- Holds a robot's sole plate under its foot plate, yet lets all weight pass through thin force sensors between them. Four serve each foot.
- Heights from the sole plate's upper face:
  - foot plate's underside at 0.72 mm, its top at 5.72
  - hole through the foot plate 3.7 mm; from 3.72 upward it widens to 6.0
- The sole plate has an M2 thread on the same axis, for a countersunk screw 8 mm long whose tip may not pass the sole's underside, 2.28 mm down.
- The sole may drop about 0.1 mm when the foot lifts.
- Sideways load while walking: up to 35 N on one.
- Aluminium plates, dry floor dust.
- 320 a year.

A plain screw would clamp the sensors and hide the weight. The sleeve takes the clamping instead: 5.72 mm long, it stands on the sole, and the screw tightens against it while the foot plate stays free.

The shank is 3.5 mm, so it has 0.1 mm of play all round and guides the sole sideways. The 5.6 mm head is 1.9 mm high in a 2.0 mm deep recess; the difference is the 0.1 mm that the sole may drop. The screw's head sinks into a countersink, level with the foot plate's top, which puts its 8 mm tip level with the sole's underside. That leaves nothing for the screw's own tolerance, 0.29 mm either way, so any tip that stands out is filed flush with the sole.

Round a 2.2 mm bore only 0.65 mm of wall remains, and it slides in aluminium at every step. Stainless 303, turned from bar, takes that wear and the screw's pull.

CAD program (build123d, mm):

```python
"""Sole sleeve. Screwed tight to the sole, it slides in the foot plate, so that all the weight goes through the sensors.

z = 0 is the top of its head; the sole plate's upper face lies at z = -5.72."""

from build123d import *

ANKLE_H = 37
SOLE_PLATE = 2.28
CLEARANCE = {2: 2.2, 2.2: 2.4, 2.5: 2.7, 3: 3.2}  # ISO 273, fine
EAR_H = 28
FOOT_T = 5
TREAD_T = 1
SENSOR_T = ANKLE_H - EAR_H - FOOT_T - SOLE_PLATE - TREAD_T
SLEEVE_D = 3.5
SLEEVE_HEAD = (5.6, 1.9)


def half_section(profile):
    """The sketch of a turned piece, from its (diameter, z) corners."""
    with BuildSketch(Plane.XZ) as section:
        Polygon(*[(d / 2, z) for d, z in profile], align=None)
    return section.sketch


SLEEVE_L, SLEEVE_SINK = FOOT_T + SENSOR_T, 4.5  # ISO 10642 M2
SLEEVE_PROFILE = [
    (CLEARANCE[2], -SLEEVE_L), (SLEEVE_D, -SLEEVE_L), (SLEEVE_D, -SLEEVE_HEAD[1]), (SLEEVE_HEAD[0], -SLEEVE_HEAD[1]), (SLEEVE_HEAD[0], 0), (SLEEVE_SINK, 0), (CLEARANCE[2], (CLEARANCE[2] - SLEEVE_SINK) / 2),
]
profile = SLEEVE_PROFILE

with BuildPart() as part:
    revolve(half_section(profile), Axis.Z)

result = part.part
```
